On a pan gripper, each jaw slides on a short steel rail. We need the link between rail and jaw that keeps the jaw square when it meets resistance.

Measure x from the rail's inner end, along its centre line. Rail and jaw block offer one common flat plane.
- Rail: 100 mm long, 12 mm wide, with M4 threads at x = 12.5, 37.5, 62.5 and 87.5.
- Jaw block: from x = 107 to 126, 54 mm wide, with M4 threads at x = 116.5, 10 mm either side of the centre line.
- From x = 126 a tall bar rises through the plane.

If the jaw's tip hits something while opening, 35 N m bends the link flatwise. It rides at the end of a robot arm, so grams count. It is washed daily, and we need 1,000 a year.

Both seats lie in one plane, so this is a flat strip: 125.5 × 30 mm, laser-cut from 7.94 mm 6061-T6 plate, drilled and anodised all over. It needs no fits, since the rail sets the line and plain 4.5 mm holes let the jaw be squared before the screws are tightened.

Bending settles the section. The two holes over the jaw block leave 21 mm of width, less the broken edges, and 35 N m / 219 mm³ = 160 MPa. The alloy yields at about 275, so a jammed jaw doesn't bend it for good.

Four screws hold the rail along its whole length. Two across the width hold the block, 20 mm apart, so that it can't twist. The strip ends 0.5 mm short of the bar, which can then seat on the block without touching it. The corners are rounded by 3 mm for the hands that wipe it. Those hands also run along the edges round both faces, which the laser leaves sharp, so these are broken by 0.5 mm before the strip is anodised.

The model, in CadQuery:

```python
"""Jaw arm. The rail's inner end is at x = 40 here, and the plane of the two seats is z = 0."""

import cadquery as cq

CLEAR = {3: 3.4, 4: 4.5, 5: 5.5, 6: 6.6, 8: 9}
CYLINDER = dict(length=103, gap=2, plate=8, start=34)
GUIDE = dict(rail_l=100, rail_pitch=25, rail_x=90)  # size 12 miniature guide, long carriage
ARM_T, ARM_W, ARM_SCREWS = 7.94, 30, 20  # from the rail to the jaw
BLOCK_T = 19
JAW_ROUND = 3
EDGE_BREAK = 0.5  # the chamfer round both faces, where hands wipe
GRIP_SCREW = 4
PLATE_X = CYLINDER["start"] + CYLINDER["length"] + CYLINDER["gap"]
BLOCK_X = PLATE_X + CYLINDER["plate"]
BAR_X = BLOCK_X + BLOCK_T
ARM_END = BAR_X - 0.5

SIDES = (1, -1)  # left, right

rail_holes = [(GUIDE["rail_x"] + (n - 1.5) * GUIDE["rail_pitch"], 0) for n in range(4)]
arm_holes = [(BLOCK_X + BLOCK_T / 2, side * ARM_SCREWS / 2) for side in SIDES]

start, end = GUIDE["rail_x"] - GUIDE["rail_l"] / 2, ARM_END

arm = (
    cq.Workplane("XY")
    .center((start + end) / 2, 0)
    .rect(end - start, ARM_W)
    .extrude(ARM_T)
    .edges("|Z")
    .fillet(JAW_ROUND)
    .faces("|Z")
    .edges()
    .chamfer(EDGE_BREAK)
    .faces(">Z")
    .workplane(origin=(0, 0, ARM_T))
    .pushPoints(rail_holes + arm_holes)
    .hole(CLEAR[GRIP_SCREW])
)

result = arm
```
